- Rotating hose connection on top of a suction pool cleaner; it lets the hose untwist.
- Datum: the upper face of the fixed bush in which it turns, on the bush's axis; up is toward the hose.
- Bush: HDPE, bore 46.4 mm narrowing to 46.1, inner end at -18.4. Its flange is 59 mm across, and its upper face rises outward by 2°.
- A split ring, 44 mm bore, 50.4 outside and 4.5 long, bears on the bush's inner end and must hold this part in.
- Hose: soft female cuff for a nominal 38 mm (1 1/2 inch) spigot, about 33 mm deep, starting at +24.
- Suction up to 30 kPa, which draws the part down on the bush; the gap there must not leak much air or water.
- Pull on the hose: 80 N. Flow to 101 L/min with 10 mm stones.
- Chlorinated water, sun; 50,000 a year.

The suction itself can do the sealing. A 51.5 mm collar rests on the bush's flange, with its underside coned by the same 2°, and the pump pulls it shut.

Below it the journal is 46 mm across and tapers slightly with the bore, leaving about 0.2 mm all round. A groove of 44 mm takes the split ring, with 0.4 mm of end play. The wall left there is 2.2 mm, or 289 mm², so 80 N gives 0.3 MPa. A cone at the end spreads the ring during assembly.

Above the collar are four ridges, then the nozzle. It tapers from 38 to 37.2 mm, and a 0.6 mm barb bites into the soft cuff. The narrowest bore is about 32 mm.

ASA is stiff, weatherproof and runs well on HDPE. The piece is moulded split along its axis. Two flats, 0.15 mm deep, sink the parting line below the journal's running face.

The model, in FreeCAD:

```python
"""Hose spigot."""

import math
import FreeCAD as App
import Part
from FreeCAD import Vector

least_draft = 0.6
bearing_l = 16
bearing_flange_t = 2.4
journal_d, journal_flat, spigot_collar_d, spigot_collar_t = 46, 0.15, 51.5, 2.5
thrust_cone = 2  # degrees; the draft of the collar's underside, which the flange follows
spigot_d, spigot_tip_d, spigot_bore, spigot_l = 38, 37.2, 32.4, 57  # 38 mm (1 1/2 inch) pool hose spigot
ridge_d, ridge_root_d, ridge_pitch, ridges, spigot_step = 47, 42, 5, 4, 24
retainer_seat_d = 44
retainer_l = 4.5
end_play = 0.4
spigot_end = 3
spigot_barb_z, spigot_barb = 50, 0.6  # bites into the soft cuff


def tan(degrees):
    return math.tan(math.radians(degrees))


def taper(length):
    return length * tan(least_draft)


def outline(points, y=0):
    """A closed figure through points (x, z), at y."""
    corners = [Vector(x, y, z) for x, z in points]
    return Part.Face(Part.makePolygon([*corners, corners[0]]))


retainer_z = -(bearing_flange_t + bearing_l + end_play + retainer_l)
spigot_in = spigot_end - retainer_z
journal_bore = retainer_seat_d - 4.4

r, collar, seat, root, tip = journal_d / 2, spigot_collar_d / 2, retainer_seat_d / 2, ridge_root_d / 2, spigot_tip_d / 2
end, groove_top, bore = r - taper(spigot_in), retainer_z + retainer_l + 0.1, journal_bore / 2
crests = [spigot_collar_t + ridge_pitch * (k + 0.8) for k in range(ridges)]

# the split ring rides up the end's cone and drops into a groove
journal = [(bore, -spigot_in), (seat - 0.5, -spigot_in), (end, retainer_z - 0.8), (end, retainer_z - 0.04), (seat, retainer_z), (seat, groove_top), (end + 0.04, groove_top + 0.04), (r, 0)]
ridged = [point for z in crests for point in ((root, z - 1.4), (ridge_d / 2, z - 0.5), (ridge_d / 2, z + 0.5), (root, z + 1.4))]
nozzle = [(spigot_d / 2, spigot_step), (tip + 0.1, spigot_barb_z - 0.1), (tip + 0.1 + spigot_barb, spigot_barb_z), (tip, spigot_l - 1), (tip - 0.7, spigot_l)]
section = outline([*journal, (collar, (collar - r) * tan(thrust_cone)), (collar, spigot_collar_t - 0.6), (root, spigot_collar_t + 0.5), *ridged, (root, spigot_step - 0.5), *nozzle,
                   (spigot_bore / 2 - 0.1, spigot_l), (spigot_bore / 2 + 0.25, spigot_step - 1), (root - 3, spigot_step - 6), (root - 2.8, spigot_collar_t + 1), (bore - 0.3, 0)])
p = section.revolve(Vector(0, 0, 0), Vector(0, 0, 1), 360)

# two flats sink the parting line below the journal
for way in (1, -1):
    flat = outline([(way * (r - journal_flat), 0), (way * (end - journal_flat), -spigot_in), (way * collar, -spigot_in), (way * collar, 0)], -r)
    p = p.cut(flat.extrude(Vector(0, 2 * r, 0)))

result = p
Part.show(result)
```
